Each rod of a delta robot ends in a fork that swings on a cross pin; the fork is yours. Origin at the pin's centre: pin along x, rod along z, y pointing away from the barrel next to it.

- Two flanged bearings, 17 mm outside, 6 wide including a flange 19 by 1.2, stand on the pin. Their inner rings project 0.4 mm at each side and must leave 16.8 mm between them for a knuckle with flats 16.75 apart.
- The knuckle is 21 mm across and ends at y = 11.5.
- The barrel, 28 mm across, lies along y and ends at y = −17.
- The rod is a carbon tube, 14 mm square outside with 4.5 mm corners.

The fork swings 45° each way about the pin, with some margin. The rod pulls and pushes with 0.84 kN. It works dry above open food, at almost 14 g, and should be light. Yearly need: 1,440.

At almost 14 g every gram at the rod's end costs drive torque, so I mill the fork from 7075 and keep it close round its bearings.

The ears are 4.8 mm thick and 17.6 apart. Each bearing's flange seats on the outside and its body ends flush inside, which leaves the 16.8 mm for the knuckle. Only 1.5 mm of metal surrounds the bores, yet 0.42 kN on 2 × 1.5 × 4.8 mm is 29 MPa.

The throat is 17 mm deep, so the knuckle's end corner, 15.6 mm from the pin, can pass. On the barrel's side the neck is scooped back to the pin's centre line; this lets the fork swing 48° before it meets the barrel.

The rod is bonded 26 mm deep in a socket with 0.1 mm for glue all round and ports to inject it. Over about 1,250 mm² the bond sees 0.7 MPa.

CAD program (CadQuery, mm):

```python
"""Rod fork. The pin lies along x and the rod along z; the neck is scooped on the inner side, so that it swings 48 degrees."""

import math
import cadquery as cq

BOND = 0.1
SPIGOT_LEAD = 0.5
FORK_EYE, FORK_W, FORK_GAP, FORK_THROAT, FORK_NECK, FORK_L, SOCKET_W, SOCKET_FLOOR = 10, 27.2, 17.6, 17, 30, 58, 20, 32
FORK_SCOOP, FORK_DIMPLE = [(-SOCKET_W / 2, 33), (0, 22), (0, 13)], (2, 1.5, (5, 13))  # the dimple: diameter, depth, place
ROD_W = 14
ROD_CORNER = 4.5
F606 = (6, 17, 6, 19, 1.2, 0.4)
SEAT = 0.01
LEAD = 0.3


def oblong(x0, x1, y0, y1, z0, z1):
    """A block between the given limits."""
    return cq.Workplane("XY").box(x1 - x0, y1 - y0, z1 - z0, centered=False).translate((x0, y0, z0))


w, s, (d, deep, dimple) = FORK_W / 2, SOCKET_W / 2, FORK_DIMPLE

# side view: the eye, the neck and the scoop, which runs out as a tangent to the eye
touch = math.pi / 2 + math.acos(FORK_EYE / FORK_SCOOP[-1][1])
fork = (
    cq.Workplane("YZ")
    .polyline([
        (FORK_EYE, 0), (s, FORK_L), (-s, FORK_L), *FORK_SCOOP,
        (FORK_EYE * math.cos(touch), FORK_EYE * math.sin(touch)),
    ])
    .threePointArc((0, -FORK_EYE), (FORK_EYE, 0))
    .close()
    .extrude(w, both=True)
    .edges(cq.selectors.NearestToPointSelector((0, *FORK_SCOOP[1]))).fillet(5)
    .edges(cq.selectors.NearestToPointSelector((0, *FORK_SCOOP[2]))).fillet(4.5)
)

# front view: the ears narrow to the neck
half = [(w, -FORK_EYE - 1), (w, FORK_THROAT), (s, FORK_NECK - 1), (s, FORK_L)]
front = (
    cq.Workplane("XZ")
    .polyline([*half, *((-x, z) for x, z in reversed(half))])
    .close()
    .extrude(s, both=True)
    .edges(cq.selectors.NearestToPointSelector((s, 0, FORK_NECK - 1))).fillet(5)
    .edges(cq.selectors.NearestToPointSelector((-s, 0, FORK_NECK - 1))).fillet(5)
)
fork = fork.intersect(front)

# rounded corners of the socket
neck = oblong(-s, s, -s, s, FORK_NECK + 1, FORK_L).edges("|Z").fillet(5)
fork = fork.cut(oblong(-w, w, -w, w, FORK_NECK + 1, FORK_L).cut(neck))

# the gap between the ears
fork = fork.cut(oblong(-FORK_GAP / 2, FORK_GAP / 2, -s, s, -20, FORK_THROAT).edges("|Y").fillet(6))

# the socket for the rod
r = ROD_W / 2 + BOND
fork = fork.cut(oblong(-r, r, -r, r, SOCKET_FLOOR, FORK_L).edges("|Z").fillet(ROD_CORNER + BOND))
fork = fork.newObject(fork.faces(">Z").val().innerWires()[0].Edges()).chamfer(SPIGOT_LEAD)

# the bearings are pressed in on the bench, until their flanges seat on the ears
seat = (F606[1] - SEAT) / 2
bore = (
    cq.Workplane("XY")
    .polyline([(-w, 0), (-w, seat + LEAD), (-w + LEAD, seat), (w - LEAD, seat), (w, seat + LEAD), (w, 0)])
    .close()
    .revolve(360, (0, 0, 0), (1, 0, 0))
)
fork = fork.cut(bore)

for x in (-w, w - deep):
    fork = fork.cut(cq.Workplane("YZ", origin=(x, *dimple)).circle(d / 2).extrude(deep))

fork = fork.cut(cq.Workplane("YZ", origin=(0, 0, FORK_L - 9)).circle(3.5 / 2).extrude(s, both=True))  # glue ports

result = fork
```
